Needed: the pivot of a small hinge on a boat's windshield door.

- It passes through three knuckles in line, 38 mm long in all: 9.5 mm of the door's half at each end and 18.4 mm of the post's half between them. The bores are 5.2 mm and the barrel is 8.5 mm across.
- The door's half may hold it fast; the post's half must turn freely through 175°.
- Load: 532 N across the axis, shared by the two joints between the halves. The knuckles carry the door's weight.
- It must not work loose or drop out in years of pounding, nor be removable with hand tools.
- Hands and ropes brush past both ends.
- It is fitted on a bench, before the hinge goes on the door, with both ends in reach.
- Salt spray, next to stainless steel. 10,000 a year.

Two shear planes carry the load, so a 5 mm pin sees 532 / (2 × 19.6) = 14 MPa. Strength is no problem; the diameter follows from the 5.2 mm bores and leaves 0.2 mm of play to turn in.

It is cold headed from 316 stainless wire, the quick way to make a headed pin by the thousand, and the same metal as its neighbours resists salt. The head is 7 mm across and 1.3 mm high.

The plain tail goes through the knuckles and is then staked to a button 6.5 mm across and 0.7 mm high. No nut or clip can shake off, and taking the pin out means destroying it.

Head and button are wider than the bore but stay inside the 8.5 mm barrel. Their rims are rounded, to 0.8 and 0.4 mm, so they don't catch ropes or skin.

CAD program (FreeCAD, mm):

```python
"""Hinge pin. As set, with its tail staked under the lower knuckle."""

import FreeCAD as App
import Part
from FreeCAD import Vector

HINGE_L = 38
BORE_D = 5.2
PIN_D = BORE_D - 0.2
PIN_HEAD_D, PIN_HEAD_H, PIN_HEAD_R = 7, 1.3, 0.8
PIN_TAIL_D, PIN_TAIL_H, PIN_TAIL_R = 6.5, 0.7, 0.4


def circle_edges_at(shape, z):
    return [
        e
        for e in shape.Edges
        if isinstance(e.Curve, Part.Circle) and abs(e.Curve.Center.z - z) < 1e-6
    ]


pin = Part.makeCylinder(PIN_D / 2, HINGE_L, Vector(0, 0, -HINGE_L / 2))

head = Part.makeCylinder(PIN_HEAD_D / 2, PIN_HEAD_H, Vector(0, 0, HINGE_L / 2))
head = head.makeFillet(PIN_HEAD_R, circle_edges_at(head, HINGE_L / 2 + PIN_HEAD_H))

tail_z = -HINGE_L / 2 - PIN_TAIL_H
tail = Part.makeCylinder(PIN_TAIL_D / 2, PIN_TAIL_H, Vector(0, 0, tail_z))
tail = tail.makeFillet(PIN_TAIL_R, circle_edges_at(tail, tail_z))

result = pin.multiFuse([head, tail]).removeSplitter()
Part.show(result)
```
